- Holds a drone's pusher motor in its tail and takes away its heat.
- Motor: a plain can of 28.5 mm, put in from behind. Datum: the mount's rear end. The can's front face lies 80 mm ahead, and a 16 x 8 mm plug enters it there along the axis.
- A plywood frame with its rear face 112 mm ahead takes three M3 screws on a 28.2 mm circle, one at the top. A second frame, 74 mm ahead, steadies the mount in a 34.5 mm hole.
- Room: 35 mm across, inside a plastic tail that must not be touched. A key reaches in from above at 6 and 18 mm.
- Loads: 15 N of thrust forward, 16 N rearward at launch with the propeller still, 0.55 N m of torque at peak.
- Cooling air flows past outside at about 20 m/s.
- Dealers must be able to change the motor.
- 200 a year.

Heat must pass from the can to the air, so the mount is aluminium with lengthwise fins. The section is the same from end to end, so I extrude it, saw 112 mm lengths and bore them. A year's need is only 22 m of profile.

Three ribs, 6 mm thick, carry the mount in the frame. Between them stand 18 fins of 1 mm, with about 140 mm² of air passage. The outside is 34.4 mm, clear of the tail.

Inside, the ribs go on as lobes. The 28.55 mm bore cuts them away for 80 mm; what is left in front stops the can and takes the thrust. The lobes leave 22.4 mm free for the plug and hold the three screw threads.

Two M3 set screws in the top rib hold the torque. At the can's radius it is 39 N; with friction of 0.2 on both sides, each screw must press with about 48 N. That grip also holds the 16 N of the launch.

The model, in CadQuery:

```python
"""Motor mount. The motor slides in from behind, as far as the lobes, which take its thrust.

Z points forward and X up; the mount's rear end lies at Z = 38.
"""

import math
import cadquery as cq

PLY = 3
THRUST_FRAME_X = 151.5
MOTOR_D = 28.5
MOTOR_BACK = 118
MOUNT_D, MOUNT_TUBE, MOUNT_LIP, MOUNT_RIB, MOUNT_RIBS, MOUNT_CIRCLE = 34.4, 30, 27.5, 6, (0, 120, 240), 28.2
FINS, FIN_T, FIN_PITCH = 6, 1, 14.5  # from rib to rib
MOUNT_ENDS, MOUNT_BORE = (38, THRUST_FRAME_X - PLY / 2), MOTOR_D + 0.05
SET_SCREWS = (44, 56)

aft, fore = MOUNT_ENDS


def turned(body, angle):
    return body.rotate((0, 0, 0), (0, 0, 1), angle)


def fin(thick):
    """A fin or rib along X, from within the tube's wall out to the mount's full diameter."""
    root, tip = MOUNT_TUBE / 2 - 1, math.sqrt((MOUNT_D / 2) ** 2 - (thick / 2) ** 2)
    return (
        cq.Workplane("XY", origin=(0, 0, aft))
        .moveTo(root, -thick / 2)
        .lineTo(tip, -thick / 2)
        .threePointArc((MOUNT_D / 2, 0), (tip, thick / 2))
        .lineTo(root, thick / 2)
        .close()
        .extrude(fore - aft)
    )


def mount_body():
    """The extruded section: a tube with fins, and three ribs that go on inward as lobes. The top rib takes the set screws."""
    fins = [rib + 60 + FIN_PITCH * (k - (FINS - 1) / 2) for rib in MOUNT_RIBS for k in range(FINS)]
    body = cq.Workplane("XY", origin=(0, 0, aft)).circle(MOUNT_TUBE / 2).circle(MOUNT_LIP / 2).extrude(fore - aft)
    for angles, thick in ((MOUNT_RIBS, MOUNT_RIB), (fins, FIN_T)):
        for angle in angles:
            body = body.union(turned(fin(thick), angle))
    lobes = (
        cq.Workplane("XY", origin=(0, 0, aft))
        .polarArray(MOUNT_CIRCLE / 2, 0, 360, len(MOUNT_RIBS))
        .circle(MOUNT_RIB / 2 - 0.1)
        .extrude(fore - aft)
    )
    return body.union(lobes).edges("|Z").fillet(0.4)


# The motor's bore, countersunk at the rear
part = (
    mount_body()
    .faces("<Z")
    .workplane(origin=(0, 0, aft))
    .cskHole(MOUNT_BORE, MOUNT_BORE + 0.6, 90, depth=MOTOR_BACK - aft)
)

# Set screws, 5 deep into the top rib
part = part.cut(
    cq.Workplane("YZ", origin=(MOUNT_D / 2 - 5, 0, 0))
    .pushPoints([(0, x) for x in SET_SCREWS])
    .circle(3 / 2)
    .extrude(5 + 1)
)

# Screw holes in the front of the lobes, 8 deep at the full diameter
drill = (
    cq.Workplane("XZ", origin=(0, 0, fore))
    .polyline([(0, 1), (3 / 2, 1), (3 / 2, -8), (0, -8 - 3 / 2 * math.tan(math.radians(31)))])
    .close()
    .revolve(360, (0, 0), (0, 1))
    .translate((MOUNT_CIRCLE / 2, 0, 0))
)
for angle in MOUNT_RIBS:
    part = part.cut(turned(drill, angle))

result = part
```
